- Surrounds the propeller of a pool robot's pump and leads the water up to the nozzle.
- Datum: the pump axis, at the top of two fixing posts; up is positive (mm).
- Posts: at ±46 from the axis, 7.6 across, for 3.5 mm screws from above.
- Propeller: 70 across, from 4 to 20, 2,800 rpm.
- Motor tower: roof at -25.8, 104 mm along the line of the posts and 66 mm from front to rear, with edges rounded to 4.5 mm. On it stand a seal cup on the axis, 24 across, up to -6.5, and four screw bosses, 7.6 across, up to -17, at ±26.5 along the line of the posts and ±18.5 to front and rear. Water comes in from all sides between roof and propeller.
- Body shell above: a 57 mm hole. The nozzle's seat crosses the axis at 111 and falls 11° toward the rear; end flush with it.
- About 11 m³/h against 3 kPa; 0.18 N m of swirl.
- A 12 mm test finger must not reach the propeller from the side.
- Chlorinated water; 40,000 a year.

A propeller leaks round its tips, so the bore is 72 mm at the blades, a gap of about 1 mm. Above them it narrows to 52.5 mm, and the outside to 57 mm and less, to pass the shell's hole.

Swirl would be wasted in the jet. Two crossed plates, 2.2 mm thick and 38 mm high, straighten the flow. They begin 10 mm above the blades.

For the finger, 20 bars hang from the lower rim to 0.8 mm above the level of the tower's roof. At front and rear eight of them hang past the roof's edge; the way in under them is about 5 mm, still too narrow for the finger. They are 3 mm wide at the root, with gaps of 8.4 to 9 mm. They leave about 4,300 mm² open, so the water enters at 0.0031 / 0.0043 = 0.7 m/s.

PP-GF30 keeps the bore round in water. Injection moulding makes tube, vanes, guard and two screw ears in one piece. Core and cavity meet in the throat, above the vanes, so both ends draw freely and no slide is needed.

CAD program (CadQuery, mm):

```python
"""Flow guide."""

import math
import cadquery as cq

WALL = 2.5
CLEAR_D = 3.9
RIB_ROOT_R = 0.6
NOZZLE_SEAT_Z, NOZZLE_SEAT_TILT = 269, 11
BLOCK_WALL = 3
PUMP_FACE_Z = 128
PLATE_T = 1.2
TOWER_ROOF = PUMP_FACE_Z + PLATE_T
PROP_D = 70
GUIDE_Z, GUIDE_SCREW_X, GUIDE_TOP_D, GUIDE_WALL = 158, 46, 56, 2.2
GUARD_BARS, GUARD_W = 20, 3  # round the propeller's inlet, 8.4 to 9 apart: the 12 mm test finger doesn't pass


def tan(degrees):
    return math.tan(math.radians(degrees))


def prism(length, width, start, end, draft):
    """An oblong drawn out from one level to another, narrowing by the draft."""
    inset = abs(end - start) * tan(draft)
    return (
        cq.Workplane("XY")
        .workplane(offset=start)
        .rect(length, width)
        .workplane(offset=end - start)
        .rect(length - 2 * inset, width - 2 * inset)
        .loft(ruled=True)
    )


TOWER_TOP = TOWER_ROOF + BLOCK_WALL
GUIDE_THROAT = 68  # height at which the stator vanes end
VANE_FOOT = 30


def guide_section(depth):
    """Radius and height, up the wall of the flow guide."""
    bore, top = PROP_D / 2 + 1 + GUIDE_WALL - depth, GUIDE_TOP_D / 2 - depth
    return [(bore + 0.3, -depth / 20), (bore, 26), (top + 0.45, GUIDE_THROAT), (top + depth * 0.45, 125 + depth)]


def guide_body(depth):
    run = guide_section(depth)
    return (
        cq.Workplane("XZ")
        .polyline([(0, run[0][1]), *run, (0, run[-1][1])])
        .close()
        .revolve(360, (0, 0, 0), (0, 1, 0))
    )


mouth = guide_section(0)[0][0]
vane = prism(84, 2.2, GUIDE_THROAT, VANE_FOOT, 0.5)
vanes = (
    vane.rotate((0, 0, 0), (0, 0, 1), 45)
    .union(vane.rotate((0, 0, 0), (0, 0, 1), 135))
    .edges(cq.selectors.BoxSelector((-5, -5, 40), (5, 5, 60)))
    .fillet(RIB_ROOT_R)
    .intersect(guide_body(GUIDE_WALL / 2))
)

flange = (
    cq.Workplane("XY")
    .rect(2 * (GUIDE_SCREW_X + 5), 14)
    .extrude(WALL)
    .edges("|Z")
    .fillet(4)
)
guide = guide_body(0).union(flange).cut(guide_body(GUIDE_WALL)).union(vanes)

# the vanes' roots, up the inside of the wall
vane_middle = (GUIDE_THROAT + VANE_FOOT) / 2
guide = (
    guide.edges()
    .filter(lambda e: abs(e.Center().z - vane_middle) < 1 and abs(e.Center().x) > 10)
    .fillet(RIB_ROOT_R)
)

# the guard reaches down to the tower's roof
bar = prism(GUIDE_WALL - 0.2, GUARD_W, 0.5, TOWER_TOP + 0.8 - GUIDE_Z, 0.55).val()
guard = (
    cq.Workplane("XY")
    .polarArray(mouth - GUIDE_WALL / 2, 180 / GUARD_BARS, 360, GUARD_BARS)
    .eachpoint(lambda loc: bar.moved(loc))
)
guide = guide.union(guard)

screw_holes = (
    cq.Workplane("XY", origin=(0, 0, -1))
    .pushPoints([(-GUIDE_SCREW_X, 0), (GUIDE_SCREW_X, 0)])
    .circle(CLEAR_D / 2)
    .extrude(WALL + 2)
)
guide = guide.cut(screw_holes)

# the top is cut off along the nozzle's seat
tilt = math.radians(NOZZLE_SEAT_TILT)
nozzle_seat = cq.Plane(
    origin=(0, 0, NOZZLE_SEAT_Z - GUIDE_Z),
    xDir=(1, 0, 0),
    normal=(0, math.sin(tilt), math.cos(tilt)),
)
guide = guide.cut(cq.Workplane(nozzle_seat).rect(120, 120).extrude(50))

result = guide
```
